A robot shows its state by blue lights at the upper edge of its curved end panels. Design the window that fills the panel's opening and carries the light source.

Heights are from the floor, radii from the robot's vertical axis. The panel is 3 mm thick, from radius 471 to 474 mm. Its opening is a trapezoid, 166 mm wide at height 160 mm and 192 mm wide at the panel's top edge, 177.5 mm, where it is open. Another cover begins at 179 mm.

Behind it goes an LED board, 160 × 20 mm, with 3.2 mm holes 72 mm to each side of its middle. The board is flat, centred at height 168 mm, with its lit face 453 mm from the axis.

The light should look even, not like a row of dots. Knocks from cartons are likely. Four per robot make 1,600 a year.

The window has to follow the panel's curve, fill a trapezoid and hold a board. Injection moulding does all of that in one piece, and 1,600 a year pay for a small tool. I take blue opal polycarbonate, which stands knocks and scatters the light.

The face fills the opening with 0.5 mm of play at each side and 0.3 mm below, and ends 0.2 mm behind the panel's skin, so a passing carton doesn't catch it. Behind the panel a 2 mm flange reaches at least 6 mm past the face at the sides and foot for gluing. It stops at 178 mm, under the next cover.

Two drafted bosses of about 6 mm hold the board for tapping screws. Their blind holes stop about 5 mm short of the outer face. The board is flat and the lens curved, so the gap between them is 16 mm in the middle but only 9 mm at the ends of a 160 mm board. LEDs blend where they stand no farther apart than the gap in front of them, so they must move closer together toward the ends.

With that board the light isn't even: the face's upper corners reach 15.5 mm past its ends and stay dim. So I ask the board's designer for 190 mm instead of 160, with the same height and holes. That ends 0.5 mm short of the corners, and the lens takes it on the same bosses. The gap at its ends is 6 mm and the face is 17 mm high, so the LEDs there may be at most 6 mm apart, both along the board and across it.

The part in OpenSCAD (millimetres):

```openscad
// Light lens.

$fn = 96;
CURVE_FN = 1440;  // for the panel's large radii

SIDES = [-1, 1];
HEIGHT = 275;
SEAM_Z = 179;
SEAM = 1.5;
GAP = 0.5;
WALL = 3;
PANEL_R = 474;
PANEL_TOP = SEAM_Z - SEAM;
PANEL_IN = PANEL_R - WALL;
LIGHT_TOP = 96;
LIGHT_FOOT = 83;
LIGHT_Z = 160;
INLAY_FLANGE = 2;
INLAY_TOP = PANEL_TOP + GAP;
LIGHT_BOARD_R = 453;
LIGHT_BOARD_Z = 168;
LIGHT_BOSS = 72;
SECTOR_X = 110;  // half the width of the sector that holds the lens
SECTOR_Y = 440;  // distance of the sector from the axis
eps = 0.01;

// The light's trapezoid at the panel's inner face, its sides run on to the height top.
function light_notch(top) =
    let (wide = LIGHT_FOOT + (LIGHT_TOP - LIGHT_FOOT) * (top - LIGHT_Z) / (PANEL_TOP - LIGHT_Z))
    [[-LIGHT_FOOT, LIGHT_Z], [LIGHT_FOOT, LIGHT_Z], [wide, top], [-wide, top]];

// The front sector of a disc, or of a ring if inner is given
module sector(outer, inner = 0) {
    linear_extrude(HEIGHT)
        intersection() {
            difference() {
                circle(outer, $fn = CURVE_FN);
                if (inner > 0)
                    circle(inner, $fn = CURVE_FN);
            }
            translate([-SECTOR_X, -outer - 1])
                square([2 * SECTOR_X, outer + 1 - SECTOR_Y]);
        }
}

module curved_layer(outline, inner, outer) {
    intersection() {
        rotate([90, 0, 0])
            linear_extrude(outer + 1)
                polygon(outline);
        sector(outer, inner);
    }
}

// A face that fills a notch of the end panel, on a flange that is glued behind it
module inlay(face, top = INLAY_TOP) {
    x = face[2][0] + 6;
    low = face[0][1] - 6;
    curved_layer([[-x, low], [x, low], [x, top], [-x, top]], PANEL_IN - INLAY_FLANGE, PANEL_IN);
    curved_layer(face, PANEL_IN - INLAY_FLANGE / 2, PANEL_R - 0.2);
}

module tapers(d0, d1, z0, z1, points) {
    rotate([90, 0, 0])
        for (p = points)
            translate([p[0], p[1], z0])
                cylinder(h = z1 - z0, r1 = d0 / 2, r2 = d1 / 2);
}

bosses = [for (s = SIDES) [s * LIGHT_BOSS, LIGHT_BOARD_Z]];

difference() {
    union() {
        intersection() {
            tapers(6, 6.4, LIGHT_BOARD_R, LIGHT_BOARD_R + 16, bosses);  // bosses for the board
            sector(PANEL_IN - INLAY_FLANGE / 2);
        }
        inlay([for (p = light_notch(PANEL_TOP)) [p[0] - 0.5 * sign(p[0]), max(p[1], LIGHT_Z + 0.3)]]);
    }
    tapers(2.5, 2.3, LIGHT_BOARD_R - eps, LIGHT_BOARD_R + 10, bosses);
}
```
